Two rods carry the sliding jaw in a laser engraver's bed, so 3,000 are needed a year. Each spans 200 mm between the inner faces of two sheet lips, 1 mm thick, that have 3.4 mm holes on the rod's axis; on it slide a bush of 6.4 mm bore or a slot 6.3 mm high, and a coil spring of 7.0 mm inside diameter. At worst a 3 kg workpiece rests over one rod's middle, in smoke and without lubrication.

The bush and slot call for a 6 mm rod, which leaves 0.3 to 0.4 mm of play and half a millimetre round it inside the spring.

That diameter is strong enough. With 30 N at the middle of 200 mm the bending stress is 30 x 200 / 4 / 21.2 = 71 MPa, and the sag is 0.4 mm.

Smoke would rust plain steel, and plating would wear off under the slide. So the rod is bright 303 stainless bar, which needs no coating and machines easily. Its drawn surface is the running surface; only the ends are worked.

The rod is cut to 200 mm and fits between the lips, so an M3 screw through each 3.4 mm hole clamps it end-on. The threads are 11 mm deep. Chamfers of 0.5 mm let bush and spring slip on.

The part in CadQuery (millimetres):

```python
"""Guide rod. Guides the jaw and one of its springs"""

from math import radians, tan
import cadquery as cq

CORE = {3: 2.5, 4: 3.3}  # tap drills
LEAD_IN = 0.5
T = 1
TRAY_Y = (86, 288)
GUIDE_D = 6


def length(span):
    return span[1] - span[0]


def tapped(d, depth):
    """A tapped hole up the z axis from the origin, with the drill's point."""
    core = CORE[d] / 2
    drilled = depth + 3
    return (
        cq.Workplane("XZ")
        .polyline(
            [
                (0, 0),
                (d / 2, 0),
                (d / 2, depth),
                (core, depth),
                (core, drilled),
                (0, drilled + core * tan(radians(31))),
            ]
        )
        .close()
        .revolve(360, (0, 0, 0), (0, 1, 0))
    )


END_THREAD = 11


def tap_ends(bar, long, d):
    hole = tapped(d, END_THREAD)
    return bar.cut(hole).cut(hole.mirror("XY", (0, 0, long / 2)))


def round_bar(d, long):
    return cq.Workplane("XY").circle(d / 2).extrude(long).edges("%CIRCLE").chamfer(LEAD_IN)


GUIDE_L = length(TRAY_Y) - 2 * T

rod = round_bar(GUIDE_D, GUIDE_L)
rod = tap_ends(rod, GUIDE_L, 3)

result = rod
```
